Under a cover on a laboratory instrument, a drive belt passes through an opening in the painted steel deck. Liquid spilt on the deck can creep under the cover, and electronics lie below. This part keeps it from the opening.

- Datum: the opening's front left corner; x to the right, y to the rear, z up from the deck. The opening is 15.4 mm in x and 67 mm in y.
- A metal block stands on the deck to the right. Its face is at x = 14.9 from the front up to y = 47, and at x = 1.4 from there to y = 73.1. It shuts those sides, but is screwed down on the paint with no seal under it.
- The cover's inner faces are at x = -3.1, y = -3.2 and y = 73.2.
- A pulley of 28 mm turns about an axis along x at y = 12.8, z = 9.8, between x = 1.4 and 10.4. Nothing may touch it.
- Hold back a puddle 2 mm deep of water, saline or buffer.
- 800 a year.

Only the front, the left and a short piece at the rear are open, as the block shuts the rest. So the dam is a C whose two ends butt on the block's faces, at x = 14.9 and x = 1.4.

Between the opening and the cover there is 3.1 mm, so the wall is 3 mm wide at the front and left; the short rear piece has room for 6 mm. The dam is 3 mm high. That tops the 2 mm puddle, and the pulley's rim still passes the front arm with about 0.5 mm to spare. At 5 mm high the arm would rub on it.

Closed-cell foam doesn't soak up liquid, and its adhesive back seals it to the paint without holes in the deck. A steel-rule die cuts the whole outline from sheet in one stroke, with corners of 0.5 mm. One piece has no joints to leak, except where its ends meet the block.

There foam alone would fall short: the ends only touch the metal, with no squeeze, and die-cut foam strays by some tenths of a millimetre, so the puddle would seep through. So each end is bedded in a dab of neutral-cure silicone over the full 3 mm of height. The dab goes on the block's face just before the dam is fitted: on the dam's end it could smear the pulley, as the front arm has to slide in close under it. Outside it is wiped flush, as the cover passes only 0.2 mm away.

The puddle can also creep under the block, which stands dry on the paint. No shape of the dam cures that, so the block's designer is asked for a film of the same silicone, about 0.2 mm thick, wherever the foot stands on the deck. The part of the foot that spans the opening stays dry. The block is screwed down while the film is wet, and what comes out is wiped off: at the block's front and rear ends because the cover passes only 0.1 mm away, and where the dam will lie with isopropanol as well, as the foam's adhesive won't hold on a trace of silicone. The dabs reach down to this film and close the corners. Without the film, the puddle would still get in under the block.

CAD program (FreeCAD, mm):

```python
"""Spill dam. Self-adhesive closed-cell foam round the belt's opening; both its ends butt on the block, each bedded in a dab of silicone.

x counts from the middle of the instrument, y from the middle line of its mechanism: the opening's front left corner lies at (-105.9, -35). z = 0 is the deck.
"""

import FreeCAD as App
import Part
from FreeCAD import Vector

LEFT_X = -81.5
BEARING_WALL = 9.5
LEG_L = 23
DRIVE_OPENING = (-105.9, -90.5, -35, 32)        # in the deck, under the cover: x and y limits
DAM = 3                                         # width and height of the foam wall that keeps spills from it
PLATE_X = LEFT_X - BEARING_WALL                 # the block's face where the front arm ends

end, _, front, rear = DRIVE_OPENING
leg, side = LEFT_X - LEG_L, DAM - front
points = [(end - DAM, -side), (PLATE_X, -side), (PLATE_X, front), (end, front), (end, rear), (leg, rear), (leg, side), (end - DAM, side)]
outline = Part.makePolygon([Vector(x, y, 0) for x, y in points + points[:1]])
dam = Part.Face(outline).extrude(Vector(0, 0, DAM))
dam = dam.makeFillet(0.5, [e for e in dam.Edges if e.BoundBox.ZLength > DAM / 2])

result = dam
Part.show(result)
```
